At the very tip of an underwater vehicle's wing stands a radio mast, reaching 234 mm above its seat. It needs a base.

Datum: the mast's axis, on the flat seat milled into the plastic wing. The seat runs from 29 mm ahead, where the wing's tip rounds down, to a step 14 mm aft, where the deck stands 7 mm above it; another fairing starts there with an upright front, 15 mm above the deck. Under the axis the wing has an opening 24 mm wide for the antenna's cable. M4 inserts are 19 mm ahead, 14 mm to each side.

The mast's aluminium stem screws in from above with an M12 x 1 thread that reaches 6 mm below its 20 mm shoulder. The cable runs through the stem. Water at 1 m/s pushes the mast aft with about 2 N, some 140 mm up. Seawater; two pieces a year.

A 6 mm plate settles most of it. It takes the whole of the stem's thread without reaching into the cable's opening, and its top lies about 1 mm below the deck, so its aft edge doesn't stand above the step. The flow still meets the plate's own 6 mm edge at the nose, and behind the plate the fairing's upright front, which rises 16 mm above it.

The material is 6061-T6, the stem's kind of metal, milled from flat bar and painted. In plan the plate is a triangle with a 30 mm nose, following the wing's tip: about 42 mm long and 76 mm wide at the back. The top edge is rounded by 3 mm for the flow and for hands. This rounding leaves the top flat only to 2 mm from each screw's axis, and an M4 button head, 7.6 mm across, needs 3.8 mm. So each screw hole has a spot face 9 mm wide and 1 mm deep. Even towards the plate's edge it is flat to 4.3 mm from the axis, and 5 mm of metal stays under the head.

The threaded hole sits near the broad aft edge, and the two screws are ahead of it. Drag tips the mast aft over that edge with 2 N × 0.14 m = 0.28 N m. The screws are 33 mm from the edge, so together they hold only about 8.5 N. A hard knock on the mast would load them far more.

CAD program (CadQuery, mm):

```python
"""Mast foot. x runs aft from the vehicle's nose, so the mast's axis is at x = 203, y = 0; y runs to starboard, and z = 0 is the seat."""

import cadquery as cq

MAST_X = 203
MAST_THREAD = 12  # M12 x 1, cut at its major diameter
FOOT_T = 6
FOOT_END_X = 217
FOOT_SCREW = (184, 14)
SPOT_D, SPOT_DEPTH = 9, 1  # flat seats for the screws' heads, which the rounded edge would undercut
SIDES = (1, -1)
CLEAR = {3: 3.4, 4: 4.5, 5: 5.5, 6: 6.6, 8: 9}

foot = (
    cq.Workplane("XY")
    .polyline([(150, 0), (FOOT_END_X, -44), (FOOT_END_X, 44)])
    .close()
    .extrude(FOOT_T)
    .edges("|Z and <X")
    .fillet(30)
    .edges("|Z and >X")
    .fillet(7)
    .faces(">Z")
    .edges()
    .fillet(3)
)

foot = (
    foot.faces(">Z")
    .workplane(origin=(0, 0, 0))
    .pushPoints([(MAST_X, 0)])
    .hole(MAST_THREAD)
    .faces(">Z")
    .workplane(origin=(0, 0, 0))
    .pushPoints([(FOOT_SCREW[0], s * FOOT_SCREW[1]) for s in SIDES])
    .cboreHole(CLEAR[4], SPOT_D, SPOT_DEPTH)
)

result = foot
```
